The palm of this prosthetic hand is hollow and holds the finger drive. We need the part that closes its window and forms the palm's gripping face.

Measure x from the knuckle axis toward the wrist, y from the hand's middle toward the thumb, and z from the back of the hand. The window spans x 30 to 84 and y -30 to 14. The wrist ends at x 98.5. The thumb's root rises out of the palm from x 36 to 81, beyond y 17 at its front and 25 at its rear; stay clear of it. A nut slot at x 70, y 17 to 22 must be closed too. The shut thumb hides the corner near x 28, y 33.

The palm's face should rise from about z 32 at the knuckles to 51 beside the thumb, and fall away toward the little finger. The rim of the palm will be shaped to your underside. A held cup presses with up to 20 N. The part comes off for repairs. We build 30 hands a year.

A curved face over a 54 x 44 mm window, pressed with 20 N, can be a thin shell. I make it 2 mm thick. Taken as a flat strip 44 mm wide and 44 mm long, it sees 220 N mm over 29 mm³, or 7.5 MPa, which PLA carries.

It is printed solid in its final curve, outer face up on supports, with 0.1 mm layers to keep the shallow dome smooth. A rim 1.8 mm wide and 0.3 mm high runs round the edge and round three open eyelets in the corner tabs.

The fixings stay off the gripping face. Two lugs stand inside the palm's side wall and one inside the wrist, each 8 mm wide and 7 mm deep, with pilot holes for 2.9 mm screws driven from outside. The fourth screw goes straight down through a boss in the corner that the thumb hides. The edge is cut back round the thumb's root but still laps the nut slot.

CAD program (CadQuery, mm):

```python
"""Cover. A thin curved sheet over the palm's window, with a low rim, three corner tabs and a cut-out round the thumb."""

import cadquery as cq

WINDOW_X = (30, 84)
WINDOW_Y = (-30, 14)
COVER_THICK = 2
RIM_WIDTH, RIM_HEIGHT = 1.8, 0.3
COVER_Y = [-43, -37, -31, -24, -14, 0, 14, 27, 40]
COVER_Z = {0: [21.5, 25.3, 27.9, 29.5, 31, 31.8, 32, 32, 31],
           16: [22.7, 27.2, 30.9, 33.6, 36.3, 37.8, 37.8, 37.2, 35.4],
           32: [19.5, 27.2, 33.6, 38.6, 42.4, 44.2, 44.6, 44, 41.4],
           48: [17, 25.5, 32.8, 38.4, 43.3, 48.2, 50, 49.8, 47],
           60: [16.1, 24.8, 32.1, 37.7, 42.5, 48, 51.4, 51.7, 49.6],
           70: [16.2, 24.7, 32, 37.8, 42.7, 47.7, 50.8, 51.2, 49.8],
           80: [17, 24.7, 31.5, 36.9, 41.9, 46.8, 49.6, 49.7, 48.6],
           96: [17.4, 25, 31.4, 36, 40.2, 43.8, 46, 46.6, 46.2]}
COVER_EDGES = [
    [(10, 38), (6.4, 30), (4.9, 23), (4.8, 12), (5.9, 1.5), (7.3, -7), (9.4, -16), (12.6, -22.9), (15.5, -27.9), (17.6, -31.5)],
    [(17.6, -31.5), (16.6, -33.8), (15, -36.2), (14.7, -38.6), (16.5, -40.8), (20.1, -41.2), (23, -39.6), (25.3, -37.2), (28, -36.3), (34, -36.3), (43, -35.2),
     (53, -32.8), (63, -32), (70, -32.3), (76, -34.2), (82, -35.4), (88, -36.2), (91.7, -37.3), (93.6, -36.6)],
    [(93.6, -36.6), (92.8, -33), (90.4, -27.5), (88, -18), (87.2, -8), (87.6, 2), (88.7, 13), (90.3, 23.6), (92.1, 31.6)],
    [(92.1, 31.6), (91.5, 33.5), (89.5, 33.9), (88, 32.2), (86.6, 29.6), (82, 26.8), (75.7, 24.2), (66, 21), (56, 18.3), (46.6, 16.6), (40, 16.4), (36, 17.4), (34.4, 20)],
    [(34.4, 20), (33.8, 27), (33.4, 35), (30.5, 39)],
    [(30.5, 39), (20, 38.8), (10, 38)]]
COVER_HOLES = [(86, 22.6, 5), (87, -33, 4.5), (18.6, -38.2, 3.6)]  # x, y, diameter
COVER_SLOT = (19.2, 29.6, 8.5, 4.5, 1.5)  # x, y, length, width, corner
COVER_HORN = (90, 32, 6)  # the narrow corner behind the thumb, which is all rim
LUG_XS = (39, 76.5)
LUG_SIZE = (8, 7)
LUG_ROUND = 1.8
LUG_FOOT_Z = 16.7
LUG_SCREW_Z = 20.5
WRIST_LUG = (7, 35)
TAB_SCREW, TAB_SEAT, TAB_BOSS_Z, BOSS_D = (28.5, 33), 40, 35.6, 7
SCREW_PILOT = 2.3
SCREW_CLEARANCE = 3.3
SCREW_HEAD_ROOM = 6.2
LONG_SCREW = 13
RUN_IN, FAR = 6, 200  # a recess in a curved skin starts RUN_IN above its seat; FAR is beyond any piece


def block(x, y, z):
    """A box between two values on each axis."""
    return cq.Workplane(origin=(x[0], y[0], z[0])).box(x[1] - x[0], y[1] - y[0], z[1] - z[0], centered=False)


def rod(start, end, d):
    start, end = cq.Vector(start), cq.Vector(end)
    way = end - start
    return cq.Solid.makeCylinder(d / 2, way.Length, start, way)


# The cover's outer face: a smooth sheet through the grid of heights
cover_surface = cq.Face.makeSplineApprox([[cq.Vector(x, y, z) for y, z in zip(COVER_Y, row)] for x, row in COVER_Z.items()], tol=0.05)


def cover_patch(column):
    """The largest part of the cover's outer face that lies inside an upright column."""
    return max(cover_surface.intersect(column).Faces(), key=lambda face: face.Area())


edges = [cq.Edge.makeSpline([cq.Vector(x, y, 0) for x, y in edge]) for edge in COVER_EDGES]
outline = cq.Face.makeFromWires(cq.Wire.combine(edges)[0])
inset = outline.outerWire().offset2D(-RIM_WIDTH, "arc")[0]
column = cq.Solid.extrudeLinear(outline, cq.Vector(0, 0, FAR))
field = cq.Solid.extrudeLinear(inset, [], cq.Vector(0, 0, FAR))
x, y, d = COVER_HORN
field = field.cut(rod((x, y, 0), (x, y, FAR), d))
for x, y, d in COVER_HOLES:  # the rim runs round each eyelet too
    field = field.cut(rod((x, y, 0), (x, y, FAR), d + 2 * RIM_WIDTH))
under = cq.Solid.extrudeLinear(cover_surface.moved(cq.Location((0, 0, -COVER_THICK / 2))), cq.Vector(0, 0, -FAR))

sheet = cover_patch(column).moved(cq.Location((0, 0, RIM_HEIGHT))).thicken(-(COVER_THICK + RIM_HEIGHT))
part = cq.Workplane(obj=cq.Solid.makeSolid(sheet.Shells()[0]))
part = part.cut(cq.Solid.extrudeLinear(cover_patch(field), cq.Vector(0, 0, 2 * RIM_HEIGHT)))
for x, y, d in COVER_HOLES:
    upright = cq.Edge.makeLine(cq.Vector(x, y, 0), cq.Vector(x, y, FAR)).intersect(under).Edges()[0]
    point = upright.endPoint() + cq.Vector(0, 0, COVER_THICK / 2)
    reach = cover_surface.normalAt(point).normalized() * (2 * COVER_THICK)
    part = part.cut(rod(point - reach, point + reach, d))
x, y, length, width, corner = COVER_SLOT
part = part.cut(cq.Workplane(origin=(x, y, 0)).rect(length, width).extrude(FAR).edges("|Z").fillet(corner))

# Two lugs inside the palm's side wall, one inside its wrist, and a boss under the tab that the thumb hides
width, depth = LUG_SIZE
for x in LUG_XS:
    lug = block((x - width / 2, x + width / 2), (WINDOW_Y[0], WINDOW_Y[0] + depth), (LUG_FOOT_Z, FAR))
    part = part.union(lug.faces(">Y").edges().fillet(LUG_ROUND).intersect(under))
    part = part.cut(rod((x, WINDOW_Y[0], LUG_SCREW_Z), (x, WINDOW_Y[0] + depth, LUG_SCREW_Z), SCREW_PILOT))
y, z = WRIST_LUG
lug = block((WINDOW_X[1] - depth, WINDOW_X[1]), (y - width / 2, y + width / 2), (z + LUG_FOOT_Z - LUG_SCREW_Z, FAR))
part = part.union(lug.faces("<X").edges().fillet(LUG_ROUND).intersect(under))
part = part.cut(rod((WINDOW_X[1], y, z), (WINDOW_X[1] - depth, y, z), SCREW_PILOT))
boss = cq.Workplane(obj=rod((*TAB_SCREW, TAB_BOSS_Z), (*TAB_SCREW, FAR), BOSS_D + 0.2))
part = part.union(boss.intersect(under))

result = (
    part.copyWorkplane(cq.Workplane(origin=(0, 0, TAB_SEAT + RUN_IN)))
    .pushPoints([TAB_SCREW])
    .cboreHole(SCREW_CLEARANCE, SCREW_HEAD_ROOM - 0.2, RUN_IN, LONG_SCREW)
)
```
